Closes a thrown robot's gear chamber and carries the wheel axle's outer bush. Datum: axle axis at the body's side face; z outward, x along the chamber.
- Chamber: 36 mm wide, round ends centred at x 0 and 52.
- M3 threads: (-14.85, ±14.85), (0, ±21), (13, ±21), (39, ±21), (66.85, ±14.85).
- Flat gasket round the chamber, 3 wide, notched 3.2 round the screws, 1.5 thick, fitted at 1.15.
- Bush 15 x 17 x 12; its 23 mm collar's underside at z 3.35. Seal 15 x 21 x 4, outer face at z 18.5.
- Inside: 28 mm springs to z 0.7, a 19 mm axle collar to z 2.2, an 11 mm pin head at (29.5, 2.3) to z 0.6, a 6 mm shaft at (53.4, 4.1) to z -1 (on the robot's left no pin, and the shaft at (26.1, -4.1)), gears to z -2.
- Landing: 17.6 kN across the bush at z 8.85.
- Beyond z 11.5, stay within 20 mm of the axle.
- From x 47 on, stay below z 6.5, where a flipper sweeps past.
- IP67; 600 a year.

A landing tries to shear this cover off and to tilt it, so I treat it as a bearing housing. I mill it from 7075-T6, so bush seat, seal seat and spigot can be held true to each other.

The spigot fits the chamber with 0.03 mm of play on each side and reaches 1.7 mm into it. It passes the 17.6 kN to the body, so the screws, in 3.4 mm holes, need not take it in shear. The recess inside it clears springs and pin head but stops short of the far end, which stays solid for a landing on the nose.

The tilt is about 17.6 kN x 9.7 mm = 170 N m. The plate is 2.5 mm thick, and a 35.6 mm foot braces the 24 mm boss, which has 3.5 mm of wall round the bush.

A rim at the plate's edge, 1.15 mm high, lands on the body. The gasket is squeezed to that height, and the cover sits on metal.

The part in CadQuery (millimetres):

```python
"""Drive cover; z = 0 is the plate's underside, 1.15 outside the body's side face."""

import math
import cadquery as cq

BODY_X = 66
GASKET_GAP = 1.15
CHAMBER_R = 18
FLANGE_PLAY = 0.4
DRIVE_CHAMBER, FLIPPER_CHAMBER = 52, 24  # length from the axle toward the middle
COVER_X, COVER_T, COVER_R, COVER_SCREW_R, COVER_SCREW_ANGLE = BODY_X + GASKET_GAP, 2.5, 24, 21, 45
COVER_THREAD = 3
SPIGOT_H, SPIGOT_WALL, SPIGOT_PLAY, SPIGOT_LEAD, DRIVE_RECESS = GASKET_GAP + 1.7, 3.5, 0.03, 0.3, 45  # the spigot passes a landing's load to the body
COVER_RIM_R, BOSS_FOOT_R, BOSS_FOOT_H = 22.8, 17.8, 2
SHAFT_BUSH = (15, 17, 12, 23)
BUSH_T = 1
AXLE_COLLAR_T = 1.3
AXLE_FLOAT = 0.15
BOSS_D = 24
BOSS_END = 84.5
SEAL_OD = 21
SEAL_W = 4
PRESSURE_X = 62.7
PRESSURE_WASHER = (14.1, 26.4, 1.2)
SPRING_FITTED = 1.4
SHIM = (14, 20, 0.2)  # DIN 988; its thickness is picked on a torque wrench
CLEAR = {2: 2.2, 2.5: 2.9, 3: 3.4, 4: 4.3}
LEAD = 0.4  # lead-in chamfer of seats, spigots and shaft ends
SIDES = (1, -1)


def polar(r, angle):
    return r * math.cos(math.radians(angle)), r * math.sin(math.radians(angle))


SPRING_X = PRESSURE_X + PRESSURE_WASHER[2]
AXLE_COLLAR_X = SPRING_X + 2 * SPRING_FITTED + SHIM[2]
AXLE_COLLAR_END = AXLE_COLLAR_X + AXLE_COLLAR_T
SHAFT_BUSH_X = AXLE_COLLAR_END + AXLE_FLOAT + BUSH_T  # seat of its collar in the cover


def cover_screws(length):
    """Three stand close together above the axle, and three below it."""
    x, y = polar(COVER_SCREW_R, COVER_SCREW_ANGLE)
    between = length // FLIPPER_CHAMBER
    row = [(-x, y), (0, COVER_SCREW_R), *[(length * (k + 0.5) / between, COVER_SCREW_R) for k in range(between)], (length + x, y)]
    return [(u, way * v) for way in SIDES for u, v in row]


def oval(length, radius):
    """Two half circles, the first about the origin and the second along +x."""
    return cq.Workplane("XY").center(length / 2, 0).slot2D(length + 2 * radius, 2 * radius)


COLLAR_SEAT = (SHAFT_BUSH[3] + FLANGE_PLAY, SHAFT_BUSH_X - COVER_X)


def cover_recess():
    """Inside the spigot, which stays solid at its far end to take a landing on the nose."""
    return oval(DRIVE_RECESS, CHAMBER_R - SPIGOT_WALL)


length = DRIVE_CHAMBER
boss_h = BOSS_END - COVER_X

plate = oval(length, COVER_R).extrude(COVER_T)
spigot = (
    oval(length, CHAMBER_R - SPIGOT_PLAY)
    .extrude(-SPIGOT_H)
    .edges("<Z")
    .chamfer(SPIGOT_LEAD)
    .cut(cover_recess().extrude(-SPIGOT_H))
)
rim = oval(length, COVER_R).extrude(-GASKET_GAP).cut(oval(length, COVER_RIM_R).extrude(-GASKET_GAP))
boss = (
    cq.Workplane("XY")
    .circle(BOSS_FOOT_R)
    .extrude(COVER_T + BOSS_FOOT_H)
    .union(cq.Workplane("XY").circle(BOSS_D / 2).extrude(boss_h))
)

# collar seat, bush seat and seal seat, from the underside up
collar_r, bush_r, seal_r = COLLAR_SEAT[0] / 2, SHAFT_BUSH[1] / 2, SEAL_OD / 2
bore = (
    cq.Workplane("XZ")
    .polyline([
        (0, 0),
        (collar_r, 0),
        (collar_r, COLLAR_SEAT[1]),
        (bush_r + BUSH_T, COLLAR_SEAT[1]),
        (bush_r, COLLAR_SEAT[1] + BUSH_T),
        (bush_r, boss_h - SEAL_W),
        (seal_r, boss_h - SEAL_W),
        (seal_r, boss_h - LEAD),
        (seal_r + LEAD, boss_h),
        (0, boss_h),
    ])
    .close()
    .revolve(360, (0, 0, 0), (0, 1, 0))
)
screw_holes = (
    cq.Workplane("XY")
    .pushPoints(cover_screws(length))
    .circle(CLEAR[COVER_THREAD] / 2)
    .extrude(COVER_T)
)

result = plate.union(spigot).union(rim).union(boss).cut(bore).cut(screw_holes)
```
